One such knob sits on each end of a microscope's focus shaft, and users turn it for hours. Distances run from the seat on its hub toward the stand.

- Hub: face 19 mm across on the left, 20 mm on the right; 8 mm pilot that stands 3 mm outward; three M2.5 threads on a 7 mm radius
- Left bearing, which the knob must cover: 33 mm body that ends 0.6 mm from the seat; screw heads within 42.5 mm diameter from 16.3 mm; 43 mm flange from 18.8 mm
- Stand's side wall: at 20.5 mm
- Fine knob: 37 mm across, turns 3.55 mm outward of the seat; hollow from 8.4 to 32.5 mm across, with room for the screw heads, which stand 2.1 mm out of the coarse knob
- Torque: at a forced stop 156 N x 6 mm x tan 10.8° at the worm plus the 130 N mm that the drive takes when it runs freely, about 0.3 N m
- Wiped with 70% ethanol, 5 to 40 °C
- 4,000 a year, the same piece left and right

The left bearing sits where a solid knob would be, so the knob is a cup over it. Its inside is 45 mm wide at the rim and narrows to 37.5 mm at the web. That clears the flange by about 0.8 mm and the screw heads by 0.6 mm all round. The rim stops 0.5 mm short of the stand.

At 4,000 a year I mould it in ABS. Inside and outside taper by about 10°, so it leaves the core easily, and the side wall is 2 to 2.3 mm thick.

The web is 3 mm thick, as long as the hub's pilot, and ends flush with it below the fine knob. An 8.1 mm hole centres the knob. Three screws carry the torque, 300 / (3 x 7) = 14 N each, so the plastic needs no thread.

At the 49 mm rim 0.3 N m takes about 12 N from the fingers. Eighteen ribs, about 0.6 mm proud, give grip. Repeated wiping with ethanol is still to be tested.

The model, in build123d:

```python
"""Coarse knob. z runs outward from the rim beside the stand; the seat on the hub is at z = 20."""

from math import cos, radians, sin, tan
from build123d import *

CUT = Mode.SUBTRACT
UP = (0, 0, 1)
CLEAR = {2: 2.4, 2.5: 2.9, 3: 3.4, 4: 4.5}
COARSE_H = 23
KNOB_PILOT, KNOB_SCREWS = 8, [(7 * cos(radians(a)), 7 * sin(radians(a))) for a in (60, 180, 300)]


def rod(d, length, start=(0, 0, 0), way=UP, draft=0):
    """A round bar or hole from start along way; with draft it widens as it goes."""
    plane = Plane(origin=start, z_dir=way)
    return Solid.make_cone(d / 2, d / 2 + length * tan(radians(draft)), length, plane) if draft else Solid.make_cylinder(d / 2, length, plane)


def pad(w, h, r, z0, z1, draft=0, centre=(0, 0)):
    """A rounded rectangle, w x h at z0, that narrows by its draft toward z1."""
    lean = abs(z1 - z0) * tan(radians(draft))
    with BuildPart() as part:
        for z, less in ((z0, 0), (z1, lean)):
            with BuildSketch(Plane((*centre, z))):
                RectangleRounded(w - 2 * less, h - 2 * less, r - less)
        loft(ruled=True) if draft else extrude(part.pending_faces[0], z1 - z0)
    return part.part


def turned(*outline, edge=0.25):
    """Revolves an outline of (diameter, z) about z, and breaks its square outside edges."""
    p = [Vector(d / 2, z) for d, z in outline]
    sense, points = sum(a.cross(b).Z for a, b in zip(p, p[1:] + p[:1])), []
    for a, b, c in zip(p[-1:] + p, p, p[1:] + p[:1]):
        u, v = (b - a).normalized(), (c - b).normalized()
        square = edge and b.X and u.cross(v).Z * sense > 0 and abs(u.dot(v)) < 0.1 and min((b - a).length, (c - b).length) > 2.2 * edge
        points += [b - u * edge, b + v * edge] if square else [b]
    with BuildPart() as part:
        with BuildSketch(Plane.XZ):
            Polygon(*points, align=None)
        revolve(axis=Axis.Z)
    return part.part


def ribs(count, width, low, high, proud=0.7):
    """Grip ribs that grow out of a cone at (radius, z) low, with draft, and end at high."""
    skin = turned(*[(2 * (r + off), z) for (r, z), off in ((low, -0.5), (low, proud), (high, proud), (high, -0.5))], edge=0)
    rib = pad(10, width, width / 2 - 0.1, low[1], high[1], 0.7, (low[0] - 5, 0)) & skin
    return [Rot(0, 0, 360 * k / count) * rib for k in range(count)]


h = COARSE_H
with BuildPart() as part:
    add(turned((45, 0), (49, 0), (41.5, h - 1), (39.5, h), (KNOB_PILOT + 0.1, h), (KNOB_PILOT + 0.1, h - 3), (37.5, h - 3), edge=0))
    add(ribs(18, 3.4, (24.1, 2), (21, h - 3)))
    add([rod(CLEAR[2.5], 3, (x, y, h - 3)) for x, y in KNOB_SCREWS], mode=CUT)

result = part.part
```
